Each pole of a 20 A motor breaker closes with a live copper bridge. This part guides the bridge and passes on the push that opens it. Heights count from the underside of the open bridge.

- The bridge is 1.2 mm thick, with a waist 5.4 mm wide and 7.2 mm long. It must stay attached and square.
- A spring of 4.8 mm outside diameter presses up on its underside. A fixed strip lies 2.6 mm below.
- Travel is 4 mm upward to close.
- A crossbar bears at height 17.5 mm, 2 mm off centre along the bridge, with up to 5.6 N. On a short circuit, a striker hits the same face 2.5 mm off centre on the other side.
- On both sides of the waist, chamber ribs form grooves 2.1 mm wide at the open bridge and slightly wider above, from 4.9 to 6.3 mm off centre and up to height 10 mm.
- Higher up, the part passes live rails 9.0 mm apart along the bridge, and a slot 8.3 mm wide across it. On the crossbar's side, the edge of a plastic lid lies 4.0 mm off centre, at heights from 14.5 to 16 mm.
- It must insulate, beside arcs.
- 900,000 a year.

What is needed is an insulating post that carries the bridge and can't tilt far. I mould it in PBT-GF30 V0, which is stiff and flame retardant.

The foot has a slot 5.36 mm wide for the 5.4 mm waist, so the bridge presses in. The slot's roof rests on the copper, and its two legs reach 1.5 mm below the bridge, with the spring between them.

The crossbar pushes 2 mm off centre, which makes 5.6 N x 2 mm = 11 Nmm of tilt. Two wings, 7.5 mm high, guide the post in the chamber's grooves. They are 1.7 mm thick at the foot, where they have 0.2 mm of play on each side. The draft adds to this higher up, so the post leans until it meets the lid, 0.7 mm away and 17.5 mm above the foot. Lid and grooves then take about 11 / 17.5 = 0.6 N each. The lean is (0.2 + 0.7) / 17.5 = 0.05, or 3°. At the contacts, 9.3 mm off centre, it takes about 0.5 mm from the 4 mm gap at one end and adds about 0.4 mm at the other. I accept that, as the bridge needs some freedom to seat on both contacts.

The post is 8 x 7 mm at the foot and narrows with the draft. It passes the rails with about 1 mm on each side. It is cored from below to walls of 1.2 mm, with 1.5 mm at the top, where crossbar and striker bear.

CAD program (build123d, mm):

```python
"""Bridge guide. The underside of the open bridge, from which the brief counts heights, is at Z = 14; the bridge runs along Y."""

from build123d import *

DRAFT = 0.55
WALL = 1.5
BAR_T = 1.2
BRIDGE_Z = 14
BRIDGE_WAIST = 2.7
GUIDE_HALF, GUIDE_WING, GUIDE_FOOT, GUIDE_TOP = 3.5, 6.1, 12.5, 31.5
CUT = Mode.SUBTRACT


def rise(sketch, z0, z1, mode=Mode.ADD, draft=None):
    """Extrudes a sketch from z0 to z1. If longer than 3 mm it narrows toward z1 by the mould's draft."""
    taper = DRAFT * (abs(z1 - z0) > 3) if draft is None else draft
    solids = extrude(sketch.sketch, abs(z1 - z0), taper=taper, mode=Mode.PRIVATE).solids()
    add([Pos(0, 0, z0) * (s if s.center().Z * (z1 - z0) > 0 else s.mirror(Plane.XY)) for s in solids], mode=mode)


def block(x0, x1, y0, y1, z0, z1, mode=Mode.ADD, draft=None, r=0, pair=False):
    """A rectangular pad or pocket; pair mirrors it to the other side."""
    with BuildSketch() as s:
        outline([(x0, y0), (x1, y0), (x1, y1), (x0, y1)], r)
        if pair:
            mirror(about=Plane.YZ)
    rise(s, z0, z1, mode, draft)


def outline(points, r=0, mode=Mode.ADD):
    """A polygon with round corners, in a sketch."""
    face = Face(Wire.make_polygon(points))
    face = face.fillet_2d(r, face.vertices()) if r else face
    add(face if face.normal_at().Z > 0 else -face, mode=mode)


with BuildPart() as p:
    block(-4, 4, -GUIDE_HALF, GUIDE_HALF, GUIDE_FOOT, GUIDE_TOP)
    block(-GUIDE_WING, GUIDE_WING, -0.85, 0.85, GUIDE_FOOT, GUIDE_FOOT + 7.5)
    block(-2.8, 2.8, -2.3, 2.3, GUIDE_FOOT, GUIDE_TOP - WALL, CUT)
    block(0.02 - BRIDGE_WAIST, BRIDGE_WAIST - 0.02, -4, 4, GUIDE_FOOT, BRIDGE_Z + BAR_T, CUT)

result = p.part
```
